- First gear of a small servo, fixed to the motor's shaft.
- Shaft: 1.0 mm in diameter, with a flat 0.1 mm deep over the last 2 mm.
- Mates with a wheel of 50 teeth, module 0.3, 20° pressure angle, shift −0.79, 0.8 mm thick, at 8.75 mm. The step should be at least 5.4 to 1.
- 31,000 rpm running free; 19.5 mN m at stall, in both directions.
- The motor is fitted with the pinion already on it, through a bore of 3.8 mm.
- The motor gets hot in a stall, and its small bearings should not take a hard press.
- Greased; one per servo, 4,000 a year.

A step of 5.4 or more from 50 teeth allows nine at most, which gives 5.56. Nine teeth need a strong profile shift: 0.47 brings them to the limit of undercut. The tips are turned to 3.48 mm, so the pinion passes the 3.8 mm bore with 0.16 mm all round.

The tooth force is small, 0.0195 / 0.00133 = 15 N, but these teeth turn fastest. I hob them in 16MnCr5 and harden them. At 2 mm the pinion is longer than the 0.8 mm wheel, so the wheel's height can vary a little.

A press fit would load the motor's bearings and stretch a thin ring: only 0.59 mm is left between bore and tooth roots. So the D-shaped bore is 0.025 mm larger than the shaft all round, for a heat-resistant retaining compound. The flat carries the torque; the compound stops rattle and holds the pinion axially.

The model, in FreeCAD:

```python
"""Motor pinion."""

import math
import FreeCAD as App
import Part
from FreeCAD import Vector


class Gear:  # the pinions are shifted clear of undercut, and their tips turned down to a land of 0.4 module
    def __init__(self, module, teeth, shift, tip):
        self.module = module
        self.teeth = teeth
        self.shift = shift
        self.tip = tip


PRESSURE_ANGLE, BACKLASH = 20, 0.015
MOTOR_PINION = Gear(0.3, 9, 0.47, 3.48)
MOTOR_PINION_L = 2
MOTOR_SHAFT_D = 1
MOTOR_FLAT = 0.1
BOND_GAP = 0.025  # for retaining compound round the shaft; its flat carries the torque


def polar(r, degrees):
    return Vector(r * math.cos(math.radians(degrees)), r * math.sin(math.radians(degrees)), 0)


def root_d(gear):
    return gear.module * (gear.teeth - 2.5 + 2 * gear.shift)


def teeth_outline(gear, cut_to=None):
    """Involute teeth with round roots, the first on +X. cut_to: the diameter that their tips are turned down to."""
    alpha = math.radians(PRESSURE_ANGLE)
    base = gear.module * gear.teeth / 2 * math.cos(alpha)
    root, tip = root_d(gear) / 2, (cut_to or gear.tip) / 2
    foot = root + 0.25 * gear.module
    thickness = gear.module * (math.pi / 2 + 2 * gear.shift * math.tan(alpha)) - BACKLASH

    def flank(r, middle, side):
        roll = math.acos(min(base / r, 1))
        half = thickness / (gear.module * gear.teeth) + math.tan(alpha) - alpha - math.tan(roll) + roll
        return polar(r, middle + side * math.degrees(half))

    pitch, arcs = 360 / gear.teeth, []
    for middle in (k * pitch for k in range(gear.teeth)):
        arcs += [[flank(r, middle, -1) for r in (foot, (foot + tip) / 2, tip)],
                 [flank(tip, middle, -1), polar(tip, middle), flank(tip, middle, 1)],
                 [flank(r, middle, 1) for r in (tip, (foot + tip) / 2, foot)],
                 [flank(foot, middle, 1), polar(root, middle + pitch / 2), flank(foot, middle + pitch, -1)]]
    return Part.Face(Part.Wire([Part.Arc(*points).toShape() for points in arcs]))


def flatted_shaft(grow=0):
    r = MOTOR_SHAFT_D / 2 + grow
    flat = MOTOR_SHAFT_D / 2 - MOTOR_FLAT + grow
    half = math.sqrt(r ** 2 - flat ** 2)
    top, bottom = Vector(flat, half, 0), Vector(flat, -half, 0)
    return Part.Face(Part.Wire([Part.Arc(top, Vector(-r, 0, 0), bottom).toShape(),
                                Part.LineSegment(bottom, top).toShape()]))


pinion = teeth_outline(MOTOR_PINION).extrude(Vector(0, 0, MOTOR_PINION_L))
pinion = pinion.cut(flatted_shaft(BOND_GAP).extrude(Vector(0, 0, MOTOR_PINION_L)))

result = pinion
Part.show(result)
```
